A benchtop instrument's right side needs a removable cover, outer face at x 220 (x from centre, y from front, z from bench). At x 204.5 it drops over two 5 mm pins, standing 3 mm out of the base at z 31 (y 90, 480), and takes M4 screws into the frame's top at z 470.5 (y 90, 330, 570) and, through the rear panel (outer face y 608.5), into the frame's back (z 60, 250, 440); one more enters a post ending at x 218.5 (y/z 573/322). The frame's feet (inside x 208.5, 8 mm high) stand at y 15-60, 285-325 and 565-607, the front trim ends at y 23 up to z 209, then on a 1050 mm arc to y 57, z 472, a mains inlet (27x52 mm, catches for 1.5 mm sheet) sits at y/z 558/98 and a 19 mm button at 109/159, and an M4 earth stud for the cover stands in the base at x/y 186/570; 100 a year, wiped with ethanol.

One sheet of 1.5 mm DC01 steel, laser-cut, bent and powder-coated, makes the whole side. The thickness suits the catches of the mains inlet.

Three flanges, at top, bottom and rear, reach in to x 196. That puts the screw and pin line at x 204.5 well inside them. Their ends stop 0.5 mm short of the neighbouring bends, so the corners fold without touching.

The bottom flange has no screws, because nobody could reach them under the frame. It has two slots, 5.4 mm wide and 9 mm long, that drop over the pins. They hold the cover sideways but leave it free lengthwise, so the rear flange can seat on the rear panel. Notches up to 50 mm long clear the frame's feet.

The front edge follows the trim's curve with a 0.5 mm gap. The inlet opening is 27.2 x 52.2 mm and the button hole 19.2 mm. Screw holes of 5 mm leave M4 screws room for alignment.

A loose mains wire at the inlet could make the cover live, and screws through its coating are no sure earth. So before coating, a bought 6.3 mm spade tag is stud-welded inside at y 575, z 150, and capped so that it stays bare. A 1 mm² green-yellow lead joins it to the earth stud in the base.

The part in FreeCAD (millimetres):

```python
"""Right cover."""

import math

import FreeCAD as App
import Part
from FreeCAD import Vector

HALF, DEPTH, TOP = 220, 610, 497
FOOT_H, BASE_T = 18, 13
FLOOR = FOOT_H + BASE_T
SILL, EAVE, GAP = 209, 472, 0.5
SEAM_Y, SEAM_R, ROOF_Y = 23, 1050, 57.5
SHEET, BEND_R, FLANGE = 1.5, 1.5, 24
BUTTON, INLET, SIDE_SCREW = (109, 159), (558, 98), (573, 322)  # y, z on the right side
FRAME_T = 8
COVER_POST = 10
FRAME_OUT = HALF - SHEET - COVER_POST
FRAME_X = FRAME_OUT - FRAME_T
EDGE_X = FRAME_X + FRAME_T / 2
FRAME_FEET, COVER_FEET, COVER_TOPS, COVER_BACKS = (40, 305, 585), (90, 480), (90, 330, 570), (60, 250, 440)
UP = Vector(0, 0, 1)
RIGHT = Vector(1, 0, 0)
BACK = Vector(0, 1, 0)


def holes(way, places, d, depth):
    """Drills for places on a face that looks along way."""
    return [Part.makeCylinder(d / 2, depth, Vector(*p), way * -1) for p in places]


def block(x, y, z):
    return Part.makeBox(x[1] - x[0], y[1] - y[0], z[1] - z[0], Vector(x[0], y[0], z[0]))


def slot(x, y, z, length, width, depth):
    """Upright slot that is long in y, centred on x and y."""
    r, h = width / 2, (length - width) / 2
    a, b = Vector(x + r, y + h, z), Vector(x - r, y + h, z)
    c, d = Vector(x - r, y - h, z), Vector(x + r, y - h, z)
    outline = Part.Wire([
        Part.Arc(a, Vector(x, y + h + r, z), b).toShape(),
        Part.LineSegment(b, c).toShape(),
        Part.Arc(c, Vector(x, y - h - r, z), d).toShape(),
        Part.LineSegment(d, a).toShape(),
    ])
    return Part.Face(outline).extrude(UP * depth)


def folded(outside, inside, way, radius=BEND_R):
    """Sheet between an outside and an inside line, bent at their inner points and extruded along way."""
    sheet = Part.Face(Part.makePolygon(outside + inside[::-1] + outside[:1])).extrude(way)
    for line, r in ((outside, radius + SHEET), (inside, radius)):
        middles = [p + way * 0.5 for p in line[1:-1]]
        bends = [e for e in sheet.Edges if any(e.CenterOfMass.distanceToPoint(m) < 0.01 for m in middles)]
        sheet = sheet.makeFillet(r, bends)
    return sheet


def before_seam(shift):
    """What lies in front of the seam between front trim and cover, moved back by shift."""
    low, high = Vector(0, SEAM_Y + shift, SILL), Vector(0, ROOF_Y - GAP + shift, EAVE)
    chord = high - low
    sagitta = SEAM_R - math.sqrt(SEAM_R**2 - (chord.Length / 2) ** 2)
    middle = (low + high) * 0.5 + RIGHT.cross(chord).normalize() * sagitta
    border = Part.makePolygon([
        high,
        Vector(0, high.y, TOP + 5),
        Vector(0, -5, TOP + 5),
        Vector(0, -5, 0),
        Vector(0, low.y, 0),
        low,
    ])
    seam = Part.Arc(low, middle, high).toShape()
    return Part.Face(Part.Wire(border.Edges + [seam])).extrude(RIGHT * (HALF + 1))


def side_cover():
    inner, tip, edge = HALF - SHEET, HALF - FLANGE, BEND_R + SHEET
    side = folded(
        [Vector(x, 0, z) for x, z in ((tip, FLOOR), (HALF, FLOOR), (HALF, EAVE), (tip, EAVE))],
        [Vector(x, 0, z) for x, z in ((tip, FLOOR + SHEET), (inner, FLOOR + SHEET), (inner, EAVE - SHEET), (tip, EAVE - SHEET))],
        BACK * (DEPTH - edge - GAP),
    )
    low, high = FLOOR + edge + GAP, EAVE - edge - GAP
    back = folded(
        [Vector(HALF, 500, low), Vector(HALF, DEPTH, low), Vector(tip, DEPTH, low)],
        [Vector(inner, 500, low), Vector(inner, DEPTH - SHEET, low), Vector(tip, DEPTH - SHEET, low)],
        UP * (high - low),
    )
    cover = side.fuse(back).removeSplitter()
    cover = cover.cut(before_seam(GAP))
    cover = cover.cut(block((0, HALF + 1), (0, ROOF_Y), (high, TOP)))
    for y in FRAME_FEET:
        cover = cover.cut(block((0, FRAME_OUT + GAP), (y - 25, y + 25), (FLOOR, FLOOR + SHEET)))
    cuts = holes(UP, [(EDGE_X, y, EAVE) for y in COVER_TOPS], 5, SHEET)
    cuts += holes(BACK, [(EDGE_X, DEPTH, z) for z in COVER_BACKS], 5, SHEET)
    cuts += [slot(EDGE_X, y, FLOOR, 9, 5.4, SHEET) for y in COVER_FEET]  # they drop over the pins in the base
    cuts += holes(RIGHT, [(HALF, *SIDE_SCREW)], 5, SHEET)
    for c in cuts:
        cover = cover.cut(c)
    return cover


cover = side_cover()
cover = cover.cut(holes(RIGHT, [(HALF, *BUTTON)], 19.2, SHEET)[0])
y, z = INLET
cover = cover.cut(block((HALF - SHEET, HALF), (y - 27.2 / 2, y + 27.2 / 2), (z - 52.2 / 2, z + 52.2 / 2)))

# Before coating, a bought 6.3 mm earth tag is stud-welded inside at y 575, z 150; it isn't drawn
result = cover.removeSplitter()
Part.show(result)
```
